- Separates a solvent bath from its overflow chamber and skims the surface evenly, even if the machine stands slightly out of level.
- Stands on the tank's floor, 348 mm below the rim, between side walls 255 mm apart.
- Flow over it: 10 to 20 l/min, at up to 70 °C.
- Wafers reach up to 107 mm below the rim and must stay covered by 30 mm. The overflow edge stays at least 50 mm below the rim.
- Two 12.7 mm spray pipes end against its bath side, 108 mm either side of the middle and 53 mm above its foot; it must close them.
- Particles matter: no crevices, smooth surface.
- 48 a year.

I make it a flat plate, 255 mm wide and 291 mm high, laser-cut from 1.9 mm 316L. It is welded to floor and sides, closes the spray pipes with its plain face, and is electropolished with the tank.

A straight edge would pass 10 l/min with only 5 mm of head, so with a tilt of 2 mm from end to end, one end would pass nearly twice as much as the other. Ten notches, 18 mm wide at the top, 5 mm at the foot and 12 mm deep, need about 10 mm for the same flow. Their flow grows faster with the head, nearly with its square, so tilt matters about two thirds as much. They run full at about 14 l/min; above that the liquid also passes over the whole edge by a few millimetres.

The edge lies 57 mm below the rim and the notches' feet 69 mm, which leaves 38 mm over the wafers.

The model, in CadQuery:

```python
"""Tank weir, drawn lying flat: y runs up from the middle of its foot, and its bath side is z = 0."""

import cadquery as cq

TANK_T = 1.9
TANK_W = 255
TANK_H = 350
WEIR_DROP = 57
NOTCH_PITCH = 22.5
NOTCH_H = 12


def row(pitch, count):
    return [pitch * (k - (count - 1) / 2) for k in range(count)]


def notches(count, top):
    """The saw-tooth edge of a weir, from left to right."""
    return [(x + u, top - v) for x in row(NOTCH_PITCH, count) for u, v in ((-9, 0), (-2.5, NOTCH_H), (2.5, NOTCH_H), (9, 0))]


w, top = TANK_W / 2, TANK_H - TANK_T - WEIR_DROP
result = (
    cq.Workplane("XY")
    .polyline([(w, top), (w, 0), (-w, 0), (-w, top), *notches(10, top)])
    .close()
    .extrude(TANK_T)
)
```
